- Job: stop 25 film frames at the back of a cassette and, with a twin on the opposite wall, centre them.
- Datum: the frames' common centre; heights from the cassette's foot.
- Frames: round shoulders of 148 mm radius, 1.2 mm thick, lying between 12.5 and 166 mm high.
- Wall: the tips of its teeth form a plane 131.4 mm to the side of the centre.
- Two M3 screws come through the wall 79.1 mm behind the centre, at heights of 14.9 and 160.7 mm, and stand 4.4 mm proud of that plane.
- A cover lies 182 mm above the foot.
- Load: 160 N square to the contact face, with a full cassette jolted on its back.
- Frames must not jam when pushed home.
- Quantity: 1,000 a year; water wash.

Just inside the wall, about 75 mm behind the centre, the frame's edge runs at 30° to the direction of travel. I give the strip a bevel at that same angle, 3 mm long in the direction of travel, so the shoulder lies along a face and not on a corner. Friction of 0.3 corresponds to only 17°, so the frame slides to the middle without jamming.

The strip is sawn from 10 × 5 mm flat bar in 6061-T6, bevelled, tapped and anodised. At 166 mm long it covers every frame and stays clear of foot and cover. The 5 mm thickness takes the screws' 4.4 mm, about one and a half diameters of thread, and their tips stay 0.6 mm under the surface.

Both long edges carry the bevel and the holes lie on the centre line, so one piece fits either wall.

The part in CadQuery (millimetres):

```python
"""Rear stop. Its back, at x = 0, lies on the teeth.
The line of the screws is y = 0, 79.1 behind the frames' centre; z = 0 is halfway between them, 87.8 above the foot."""

from math import radians, tan
import cadquery as cq

SLOTS, PITCH, FIRST_SLOT = 25, 6.34, 12.5
SLOT_W = 4.84
SLOT_Z = [FIRST_SLOT + SLOT_W / 2 + i * PITCH for i in range(SLOTS)]
M3 = 3
STOP_W, STOP_T, STOP_L = 10, 5, 166
STOP_BEVEL, STOP_ANGLE = 3, 30
STOP_SIDE = STOP_T - STOP_BEVEL * tan(radians(STOP_ANGLE))
STOP_SPAN = SLOT_Z[-2] - SLOT_Z[0]

side, half = STOP_SIDE, STOP_W / 2
stop = (
    cq.Workplane("XY")
    .polyline([(0, -half), (side, -half), (STOP_T, STOP_BEVEL - half), (STOP_T, half - STOP_BEVEL),
               (side, half), (0, half)])
    .close()
    .extrude(STOP_L / 2, both=True)
)
holes = (
    cq.Workplane("YZ")
    .pushPoints([(0, -STOP_SPAN / 2), (0, STOP_SPAN / 2)])
    .circle(M3 / 2)
    .extrude(STOP_T)
)

result = stop.cut(holes)
```
